The moving member of an oil pump's relief valve must shut off a 6 mm passage and open against a spring. Datum: the outer edge of the passage's 60° seat, 6.6 mm across. From 0.5 mm behind that edge a 10 mm bore runs to 15 mm, where it opens to 11 mm, and a 5 mm return drilling enters its side, centred at 6.5 mm. A fixed stop with a 7 mm hole stands at 20 mm. The spring, 6.5 mm outside and 0.8 mm in the wire, must bear at 10 mm; the space round it has to stay at return pressure. Pressure reaches 0.5 MPa, or 17 N on the seat, and about 0.3 mm of lift passes the full flow. Clean oil at -5 to 80 °C surrounds it; 4,000 are needed yearly.

A 90° cone on the 60° seat touches only its outer edge, which fixes the pressure area at 34.2 mm². Behind the cone a 7.5 mm neck leaves a ring of space for oil to reach the return drilling.

The guide is 9.97 mm across and about 11 mm long, so it slides with 0.03 mm of play. The bore holds 7.8 mm of that length with the valve shut and 6.3 mm at full lift; the rest stands in the wider hole behind. Its back end stands 18.5 mm behind the datum, so it stops after 1.5 mm of lift, well beyond the 0.3 needed. A 6.8 mm cup holds the spring straight, with its floor at 10 mm and 1.6 mm of wall round it.

A 2 mm hole down the middle meets a cross hole in the neck. It vents the spring space to the return side; trapped oil there would hold the valve shut. The plunger is turned from 42CrMo4 and nitrided, then cone and guide are ground in one holding so that they stay concentric.

CAD program (CadQuery, mm):

```python
"""Plunger. Origin: the seat's outer edge on its 90 degree cone."""

import math
import cadquery as cq

SEAT_D = 6.6
PLUNGER_D, PLUNGER_L, NECK_D, NECK_L, TIP_D = 9.97, 18.5, 7.5, 6, 4
CUP_D, CUP_FLOOR, BLEED_D, BLEED_Z = 6.8, 10, 2, 3


def tan(degrees):
    return math.tan(math.radians(degrees))


def turned(*points):
    """A solid of revolution about z from its outline of (radius, z)."""
    return cq.Workplane("XZ").polyline(points).close().revolve(360, (0, 0, 0), (0, 1, 0))


seat, r = SEAT_D / 2, PLUNGER_D / 2
plunger = turned((0, TIP_D / 2 - seat), (TIP_D / 2, TIP_D / 2 - seat), (NECK_D / 2, NECK_D / 2 - seat), (NECK_D / 2, NECK_L),
                 (r, NECK_L + r - NECK_D / 2), (r, PLUNGER_L), (0, PLUNGER_L))

cup = cq.Workplane("XY", origin=(0, 0, PLUNGER_L)).circle(CUP_D / 2).extrude(CUP_FLOOR - PLUNGER_L)

# vents the spring chamber to suction
bleed_end = BLEED_Z - BLEED_D / 2
bleed = turned((0, bleed_end - BLEED_D / 2 / tan(140 / 2)), (BLEED_D / 2, bleed_end),
               (BLEED_D / 2, PLUNGER_L), (0, PLUNGER_L))
cross_bleed = (
    cq.Workplane(cq.Plane(origin=(r, 0, BLEED_Z), xDir=(0, 0, -1), normal=(1, 0, 0)))
    .circle(BLEED_D / 2)
    .extrude(-PLUNGER_D)
)

result = plunger.cut(cup).cut(bleed).cut(cross_bleed)
```
